- Main deck of a five-inch quadcopter: arms and electronics sit on it. 400 a year, and every gram counts.
- Datum: centre line x = 0, nose towards -y, millimetres.
- M3 screws from below, into standoffs: (±25, -23.8), (±42.8, -30.5), (±26.6, 23.8), (±40, 37.2), (±13.8, -54), (±13.2, 88.2). The first four pairs hold 13 mm wide arm roots.
- Boards: M3 on a 30.5 square at (0, 1.5); M2 on a 30.5 square at (0, 58). They need air below, and their screws must stand up alone during assembly. 20 mm squares at both places and a 25.5 mm one, on its corner, at the first: M2.
- A 19 mm wide camera pivots at y = -46.7, and 7.3 above the deck when it is tilted up; its case swings a 12.1 radius.
- An antenna holder under the tail needs locating near (±3.3, 87.3).
- Load: an arm pulls its outer screw up with 484 N and presses down with 384 N at the inner one.

The plate must spread the arm's couple, hold threads and stay light. I mill it from 3 mm 7075-T6 sheet: M3 gets about six turns of thread, so the board screws stand in the plate as studs.

Round the outer arm screws the outline has lobes of 6.5 mm radius, as wide as the arm root. The underside is pocketed 2.1 mm deep between ribs and screw lands, leaving a 0.9 mm skin. The pockets' corners are 1.7 mm in radius, for a small cutter. The upper face stays flat for the arms.

Tilted up, the camera's case reaches as much as 12.1 - 7.3 = 4.8 mm below the deck, more than the plate's thickness, so a window goes right through. An 18 mm hole in the middle of each 30.5 mm square lets air in. Two slots of 5 x 2.6 mm locate the antenna holder. Frame holes and tapped board holes have a 0.3 mm lead-in underneath, where the screws enter; the 20 and 25.5 mm patterns are plain M2 clearance holes. The tail ears carry two spare M3 holes.

The part in FreeCAD (millimetres):

```python
"""Bottom plate."""

import math
import FreeCAD as App
import Part
from FreeCAD import Vector

BOTTOM_T = 3
EDGE = 0.4  # chamfer on the outline's upper edge
M2 = 2
M3 = 3
M2_CLEAR, M3_CLEAR = 2.2, 3.2
LEAD_IN = 0.3  # chamfer on the frame holes and the tapped board holes, underneath, where the screws enter


def along(point, angle, distance):
    return point[0] + distance * math.cos(math.radians(angle)), point[1] + distance * math.sin(math.radians(angle))


def both(*points):
    """Each point on the left side, and its twin on the right."""
    return [(side * x, *rest) for x, *rest in points for side in (1, -1)]


def square(pitch, y):
    return both((pitch / 2, y - pitch / 2), (pitch / 2, y + pitch / 2))


ARM_PITCH = 19
FRONT_ROOT, FRONT_ANGLE = (25, -23.8), -20.5
REAR_ROOT, REAR_ANGLE = (26.6, 23.8), 45
FRONT_LOBE, REAR_LOBE = along(FRONT_ROOT, FRONT_ANGLE, ARM_PITCH), along(REAR_ROOT, REAR_ANGLE, ARM_PITCH)
NOSE_POST, TAIL_POST = (13.8, -54), (13.2, 88.2)
SPOOLS = both(FRONT_ROOT, FRONT_LOBE, REAR_ROOT, REAR_LOBE)
POSTS = both(NOSE_POST, TAIL_POST)
STACK_Y, VIDEO_Y = 1.5, 58
STACK_PITCH, WHOOP_PITCH, MINI_PITCH = 30.5, 25.5, 20  # the three standard board patterns
STACK_HOLES, VIDEO_HOLES = square(STACK_PITCH, STACK_Y), square(STACK_PITCH, VIDEO_Y)
BOTTOM_LOBE = 6.5
NOSE_BUMPS = [(1, -69.6, -3), (6.5, -66, 3)]
TAIL_EAR, TAIL_EAR_R = (22.4, 88.5), 4.8
TAIL_NOTCH = [(3.6, TAIL_EAR[1] + TAIL_EAR_R - 1, 1), (0, 93, -2)]
BOTTOM_RIM = [*NOSE_BUMPS, (20, -67.2, -9), (*NOSE_POST, 5.2), (32.5, -44.5, -10), (*FRONT_LOBE, BOTTOM_LOBE), (38.5, -1, -18),
              (*REAR_LOBE, BOTTOM_LOBE), (28, 46, -6), (32, 74, -10), (*TAIL_EAR, TAIL_EAR_R), *TAIL_NOTCH]
BOTTOM_HOLES = [(SPOOLS + POSTS, M3_CLEAR), (STACK_HOLES, M3), (VIDEO_HOLES, M2)]  # the boards' screws stand in tapped holes as studs
CAMERA_WINDOW = [(0, -48.3, 10), (7.2, -53, 3), (9, -31, 1.5)]
VENTS, VENT_D = [(0, STACK_Y), (0, VIDEO_Y)], 18  # under the boards
TIE_SLOT, TIE_SLOT_L, TIE_SLOT_W = (3.3, 87.3), 5, 2.6  # wide enough for the router
FLOOR = 0.9
POCKET_R = 1.7
BOTTOM_BAYS = [[(11, -64.5), (9.5, -60)],  # left halves
               [(20.5, -27.8), (20.5, -18.7)],
               [(11.5, -14.3), (12.5, -10.8), (16, -9), (16, 12), (12.5, 13.8), (11.5, 17.3)],
               [(21.5, 21.8), (23, 28.5), (31, 32), (33, 38.3), (20, 38), (13.5, 39.8), (10.5, 42)],
               [(10.5, 43.5), (13.5, 45.7), (20.2, 45.7), (20.2, 70.3), (13.5, 70.3), (10.5, 72.5)],
               [(10.5, 74), (13.5, 76.2), (20, 76.2), (22.5, 83.3)]]
BOTTOM_POCKETS = [[(12, -50), (18.5, -50), (21.5, -39), (27, -32.5), (12, -29.5)], [(28, -30.5), (36.5, -32.5), (39.5, -25), (30.5, -20.5)]]


def mirrored(half):
    """A whole outline from its left half."""
    return half + [(-x, *rest) for x, *rest in half[::-1] if x]


def outline(circles):
    """The face inside a belt that runs round the circles: arcs, joined by their tangents."""
    pairs = zip(circles, circles[1:] + circles[:1])
    leave = [math.atan2(b[1] - a[1], b[0] - a[0]) - math.asin((b[2] - a[2]) / math.dist(a[:2], b[:2])) for a, b in pairs]
    arcs = []
    for k, (x, y, r) in enumerate(circles):
        way = math.copysign(1, r)
        turn = way * (way * (leave[k] - leave[k - 1]) % math.tau)
        arcs.append([Vector(x + r * math.sin(leave[k - 1] + f * turn), y - r * math.cos(leave[k - 1] + f * turn), 0) for f in (0, 0.5, 1)])
    edges = []
    for arc, following in zip(arcs, arcs[1:] + arcs[:1]):
        edges += [Part.Arc(*arc).toShape(), Part.LineSegment(arc[2], following[0]).toShape()]
    return Part.Face(Part.Wire(edges))


def upper_rim(shape):
    return [e for e in shape.Edges if e.CenterOfMass.z > BOTTOM_T - 0.01]


def pockets(depth, across=(), paired=()):
    """The room of an underside's pockets, from their corners; those that are paired have a twin on the right."""
    room = []
    for corners in [*across, *paired, *[[(-x, y) for x, y in left[::-1]] for left in paired]]:
        points = [Vector(x, y, 0) for x, y in corners]
        pocket = Part.Face(Part.makePolygon(points + points[:1])).extrude(Vector(0, 0, depth))
        upright = [e for e in pocket.Edges if e.BoundBox.ZLength > depth / 2]
        room.append(pocket.makeFillet(POCKET_R, upright))
    return room


def holes(places, d):
    return [Part.makeCylinder(d / 2, BOTTOM_T, Vector(x, y, 0)) for x, y in places]


def countersunk_holes(places, d):
    """Through holes with a lead-in underneath."""
    return [Part.makeCone(d / 2 + LEAD_IN, d / 2, LEAD_IN, Vector(x, y, 0)).fuse(
                Part.makeCylinder(d / 2, BOTTOM_T - LEAD_IN, Vector(x, y, LEAD_IN)))
            for x, y in places]


up = Vector(0, 0, BOTTOM_T)

plate = outline(mirrored(BOTTOM_RIM)).extrude(up)
plate = plate.makeChamfer(EDGE, upper_rim(plate))

slot_r = TIE_SLOT_W / 2
slot_reach = TIE_SLOT_L / 2 - slot_r
windows = [outline(mirrored(CAMERA_WINDOW)).extrude(up)]
windows += holes(VENTS, VENT_D)
for x, y in both(TIE_SLOT):
    windows.append(outline([(x, y - slot_reach, slot_r), (x, y + slot_reach, slot_r)]).extrude(up))
plate = plate.cut(windows)

plate = plate.cut(pockets(BOTTOM_T - FLOOR, map(mirrored, BOTTOM_BAYS), BOTTOM_POCKETS))

for places, d in BOTTOM_HOLES:
    plate = plate.cut(countersunk_holes(places, d))
plate = plate.cut(holes(both(TAIL_EAR), M3_CLEAR))
plate = plate.cut(holes(square(MINI_PITCH, STACK_Y) + square(MINI_PITCH, VIDEO_Y), M2_CLEAR))
whoop_holes = [along((0, STACK_Y), angle, WHOOP_PITCH / math.sqrt(2)) for angle in (0, 90, 180, 270)]  # the 25.5 square stands on a corner
plate = plate.cut(holes(whoop_holes, M2_CLEAR))

result = plate
Part.show(result)
```
